This centre shell of a model servo locates every shaft. Datum: output axis x 0, base z 0, lead at +x; mm. Covers join at z 6.2 and 13.5 on a 21.8×11.2 outline ending at x 5.7. From below, faces up to z 13.0, come a motor 8×10×12 (axis x -9.88, nose 3.0×0.45) and a potentiometer 8.8 across (axis x 0, bush 3.0×0.7, key flat x 4.2, shaft 1.2), then a 9.75×9×0.8 board from x -5.6, underside z 6.3, its lead-end corners cut from (2.7, ±4.5) to (4.15, ±2.6). A 1.0 steel pin at x -5.98, from z 13.0, carries the first gear: radius 3.25, underside z 13.95, thrust face z 14.33 in a 2.5 recess. The second gear's underside is z 14.85. At stall the shaft presses 15 N, the pin 10 N. 1.0 screws pass at (-14.9, 0), (4.5, ±4.4). The lead, three 0.85 wires side by side, crosses the lower cover's sill (x+z=7.68) in a 3.1 slot. Damp; 200,000 yearly.

A 10 mm motor in an 11.2 mm case decides the material. The pocket is 10.18 mm wide at the seam, which leaves 0.51 mm of wall; our shop can fill that in plain nylon. The shell is injection moulded and cored from below, with half a degree of draft.

The seats of motor, pin and shaft are all in one deck, so no seam comes between them. The pin's hole is 0.96 mm and 1.3 mm long, a press fit. The shaft has its own 1.23 mm bearing above the potentiometer's bush, so tooth forces stay out of the sensor. A raised ring stops 0.03 mm under the second gear and takes its thrust. The first gear turns in a shallow well, round the pin's boss.

Below the deck, a partition and a pad bear on the motor's flats. One rib keys the potentiometer and stops the board. It runs down into a tongue with a 45 degree end, 0.65 mm from the sill, which squeezes the lead by a quarter. The deck stands 0.6 mm above the seam and locates the upper cover.

The part in CadQuery (millimetres):

```python
"""Middle case."""

import math
import cadquery as cq

WIDTH = 11.2
MOTOR_END, LEAD_END = -16.1, 5.7
LENGTH, CASE_X = LEAD_END - MOTOR_END, (LEAD_END + MOTOR_END) / 2
CORNER_R = 0.9
DRAFT = 0.5
SHUT_OFF = 3
SLOPE = math.tan(math.radians(DRAFT))
LOWER_SEAM, UPPER_SEAM = 6.2, 13.5
STEP_Z = 3.2
WALL, SIDE_WALL = 0.7, 1.0
SWELL = 0.007  # of the nylon shells, from dry as moulded to damp in room air
FIT, LEAD_IN, SMALL_LEAD_IN = 0.05, 0.15, 0.1  # gap a side at lips and pockets; chamfer of a mouth, and of a short seat
RUN = 0.03
SLIP = 0.03
PRESS = 0.04
INSIDE_R = 0.25
REBATE, LIP_H, LIP_GAP = 0.5, 0.8, 0.1  # wall left outside a lip; height of the lips; room at their ends
CORNER_LIP_X, CORNER_LIP_Y, SIDE_LIP_X = -12.8, 1.5, (-3.9, 1.5)
DECK_UNDER, DECK_TOP, WELL_Z = 13.0, 14.1, 13.8  # the first wheel turns in a well of the deck
PIN_BOSS_D, PIN_BOSS_Z, THRUST_D = 2.3, 14.3, 2.9
PARTITION_T, MOTOR_PAD_W = 0.7, 2.8
TIP_GAP = 0.12  # half the gap between the first wheel's teeth and the wall of its well
NOTCH_W = 3.1
JAW_X = 5.4
KEY_W = 2.6  # the rib that keys the potentiometer, stops the board and backs the tongue
REST_X, REST_W, REST_Y = (-4.6, 2.2), 0.7, 4.1  # ribs at the board's edges: here those above it, at the second x only; the bottom cover has those below
SCREW_INSET = 1.2
UPPER_SCREW = (MOTOR_END + SCREW_INSET, 0)
LOWER_SCREWS = [(LEAD_END - SCREW_INSET, side * (WIDTH / 2 - SCREW_INSET)) for side in (-1, 1)]
CLEAR_D = 1.3
BOSS_R = 1.2
# module, pinion, wheel, shift, pinion addendum, wheel addendum, thinning
STAGES = [(0.2, 8, 31, 0.4, 0.82, 1.16, 0.13), (0.25, 10, 38, 0.4, 0.92, 1.15, 0.06),
          (0.25, 12, 36, 0.3, 0.97, 1.06, 0.06), (0.4, 7, 23, 0.3, 0.91, 0.99, 0.04)]
CENTRES = [module * (pinion + wheel) / 2 * (1 - SWELL / 2 if number else 1)
           for number, (module, pinion, wheel, *_) in enumerate(STAGES)]
WHEEL_R = [module * (wheel / 2 - shift + wheel_addendum)
           for module, _, wheel, shift, _, wheel_addendum, _ in STAGES]
PIN_X = -CENTRES[3]
MOTOR_X = PIN_X - CENTRES[0]
PIN_D = 1.0
FLOAT = 0.03
WHEEL_GAP = 0.2
FACE_W = [0.7, 1.1, 2.05, 4.2]
GEAR_Z = [WELL_Z + LEAD_IN + sum(FACE_W[:k]) + k * WHEEL_GAP for k in range(4)]  # undersides of gears 1 to 3 and of the output gear
MOTOR_FLATS = 8
MOTOR_BUSH_D = 3.0
MOTOR_POCKET_D = 10.18
POT_BUSH_D, POT_BUSH_H, POT_KEY_X = 3.0, 0.7, 4.2
POT_SHAFT_D = 1.2
BOARD_T = 0.8
BOARD_Z = 6.3
BOARD_TOP = BOARD_Z + BOARD_T


def above(z, x=0):
    return cq.Workplane("XY", origin=(x, 0, z))


def below(z):
    return cq.Workplane(cq.Plane((0, 0, z), (1, 0, 0), (0, 0, -1)))


def plan(z, inset=0.0):
    """The case's outline, or a line that far inside it."""
    outline = (
        cq.Sketch()
        .rect(LENGTH - 2 * inset, WIDTH - 2 * inset)
        .vertices()
        .fillet(max(CORNER_R - inset, 0.25))
    )
    return above(z, CASE_X).placeSketch(outline)


def post(place, radius, z0, z1):
    """A round post or core pin with draft: it has that radius at z0 and narrows toward z1."""
    height = abs(z1 - z0)
    way = 1 if z1 > z0 else -1
    return cq.Workplane(obj=cq.Solid.makeCone(
        radius, radius - SLOPE * height, height, cq.Vector(*place, z0), cq.Vector(0, 0, way)))


def mouth(place, diameter, z, way, size=LEAD_IN):
    """The lead-in of a hole that starts at z and runs up (1) or down (-1)."""
    return cq.Workplane(obj=cq.Solid.makeCone(
        diameter / 2 + size, diameter / 2 - size, 2 * size, cq.Vector(*place, z), cq.Vector(0, 0, way)))


def notch(play=0.0, bottom=STEP_Z):
    """The lead's slot in the bottom cover, seen from the end; with play, the tongue that fills it."""
    top = NOTCH_W / 2 - play
    foot = top - (LOWER_SEAM - bottom) * math.tan(math.radians(SHUT_OFF))
    return (
        cq.Workplane("YZ", origin=(LEAD_END, 0, 0))
        .polyline([(-foot, bottom), (foot, bottom), (top, LOWER_SEAM), (-top, LOWER_SEAM)])
        .close()
    )


def middle_skin():
    # The deck stands proud of the seam and is the gear cover's spigot
    deck = (
        plan(UPPER_SEAM, WALL + FIT)
        .extrude(DECK_TOP - UPPER_SEAM)
        .cut(
            above(UPPER_SEAM)
            .pushPoints([UPPER_SCREW, *LOWER_SCREWS])
            .circle(BOSS_R + LIP_GAP)
            .extrude(DECK_TOP - UPPER_SEAM)
        )
        .faces(">Z")
        .edges()
        .chamfer(LEAD_IN)
    )
    return (
        plan(LOWER_SEAM)
        .extrude(UPPER_SEAM - LOWER_SEAM, taper=DRAFT)
        .union(deck)
        .cut(above(WELL_Z, PIN_X).circle(WHEEL_R[0] + 2 * TIP_GAP).extrude(DECK_TOP - WELL_Z))
        .union(above(WELL_Z, PIN_X).circle(PIN_BOSS_D / 2).extrude(PIN_BOSS_Z - WELL_Z))
        # carries the second gear, and through it a push on the output
        .union(above(DECK_TOP).circle(THRUST_D / 2).extrude(GEAR_Z[1] - FLOAT - DECK_TOP))
        .edges(cq.selectors.BoxSelector(
            (-THRUST_D, -THRUST_D, DECK_TOP - 0.05), (THRUST_D, THRUST_D, DECK_TOP + 0.05), boundingbox=True))
        .fillet(INSIDE_R)
    )


def middle_room():
    depth = DECK_UNDER - LOWER_SEAM
    room = (
        plan(LOWER_SEAM, SIDE_WALL)
        .extrude(depth, taper=DRAFT)
        .faces(">Z")
        .edges()
        .fillet(INSIDE_R / 2)
        .union(post((MOTOR_X, 0), MOTOR_POCKET_D / 2, LOWER_SEAM, DECK_UNDER))
    )
    # The partition and the pad bear on the motor's flats; the board lies against the partition's end and two ribs
    room = room.cut(
        below(DECK_UNDER)
        .pushPoints([(MOTOR_X + MOTOR_FLATS / 2 + FIT + PARTITION_T / 2, 0)])
        .rect(PARTITION_T, 2 * WIDTH)
        .pushPoints([(x, side * WIDTH / 2) for x in REST_X[1:] for side in (-1, 1)])
        .rect(REST_W, WIDTH - 2 * REST_Y)
        .extrude(DECK_UNDER - BOARD_TOP, taper=DRAFT)
    )
    room = room.cut(
        below(DECK_UNDER)
        .pushPoints([(MOTOR_X - MOTOR_FLATS / 2 - FIT - MOTOR_PAD_W / 2, 0)])
        .rect(MOTOR_PAD_W, MOTOR_PAD_W)
        .extrude(depth, taper=DRAFT)
    )
    for place in LOWER_SCREWS:
        room = room.cut(post(place, BOSS_R + SLOPE * depth, DECK_UNDER, LOWER_SEAM))
    # The upper screw runs in a channel that is open toward the motor
    return room.union(
        above(LOWER_SEAM, UPPER_SCREW[0] + BOSS_R)
        .slot2D(2 * BOSS_R + CLEAR_D + LIP_GAP, CLEAR_D + LIP_GAP)
        .extrude(depth, taper=DRAFT)
    )


def lips(x0, x1, y0):
    """A pair of lips that lead the bottom cover on outside, and the board or the motor in."""
    strips = (
        above(LOWER_SEAM - LIP_H)
        .pushPoints([((x0 + x1) / 2, side * (y0 + WIDTH / 2)) for side in (-1, 1)])
        .rect(x1 - x0, WIDTH)
        .extrude(LIP_H)
    )
    return (
        plan(LOWER_SEAM - LIP_H, REBATE + FIT)
        .extrude(LIP_H)
        .cut(plan(LOWER_SEAM - LIP_H, SIDE_WALL).extrude(LIP_H))
        .intersect(strips)
        .faces("<Z")
        .edges()
        .chamfer(SMALL_LEAD_IN)
    )


case = (
    middle_skin()
    .cut(middle_room())
    .union(lips(*SIDE_LIP_X, SIDE_WALL))
    .union(lips(MOTOR_END, CORNER_LIP_X, CORNER_LIP_Y))
)

# The tongue closes the bottom cover's notch; its rib keys the potentiometer and stops the board, and their raked end is the lead's jaw
key_length = LEAD_END - REBATE - POT_KEY_X
case = (
    case.union(notch(FIT).extrude(-SIDE_WALL))
    .union(
        below(DECK_UNDER)
        .pushPoints([(POT_KEY_X + SLIP + key_length / 2, 0)])
        .rect(key_length, KEY_W)
        .extrude(DECK_UNDER - STEP_Z, taper=DRAFT)
    )
    .cut(
        cq.Workplane("XZ")
        .polyline([(POT_KEY_X, STEP_Z), (JAW_X, STEP_Z), (POT_KEY_X, STEP_Z + JAW_X - POT_KEY_X)])
        .close()
        .extrude(NOTCH_W, both=True)
    )
)

# Seats of the motor and the potentiometer
for x, diameter, depth in ((MOTOR_X, MOTOR_BUSH_D + SLIP, DECK_TOP - DECK_UNDER), (0, POT_BUSH_D + SLIP, POT_BUSH_H + LIP_GAP)):
    case = case.cut(above(DECK_UNDER, x).circle(diameter / 2).extrude(depth))
    case = case.cut(mouth((x, 0), diameter, DECK_UNDER, 1))
case = (
    case
    # this bearing keeps the teeth's force off the potentiometer
    .cut(above(DECK_UNDER).circle((POT_SHAFT_D + RUN) / 2).extrude(GEAR_Z[1] - DECK_UNDER))
    .cut(mouth((0, 0), POT_SHAFT_D + RUN, DECK_UNDER + POT_BUSH_H + LIP_GAP, 1, SMALL_LEAD_IN))
    # the gear pin's press fit
    .cut(above(DECK_UNDER, PIN_X).circle((PIN_D - PRESS) / 2).extrude(PIN_BOSS_Z - DECK_UNDER))
    .cut(mouth((PIN_X, 0), PIN_D - PRESS, PIN_BOSS_Z, -1, SMALL_LEAD_IN))
)

# Screw holes
case = case.cut(above(DECK_UNDER, UPPER_SCREW[0]).circle(CLEAR_D / 2 - FIT).extrude(UPPER_SEAM - DECK_UNDER))
for place in LOWER_SCREWS:
    case = case.cut(post(place, (CLEAR_D + LIP_GAP) / 2, LOWER_SEAM, UPPER_SEAM))

result = case
```
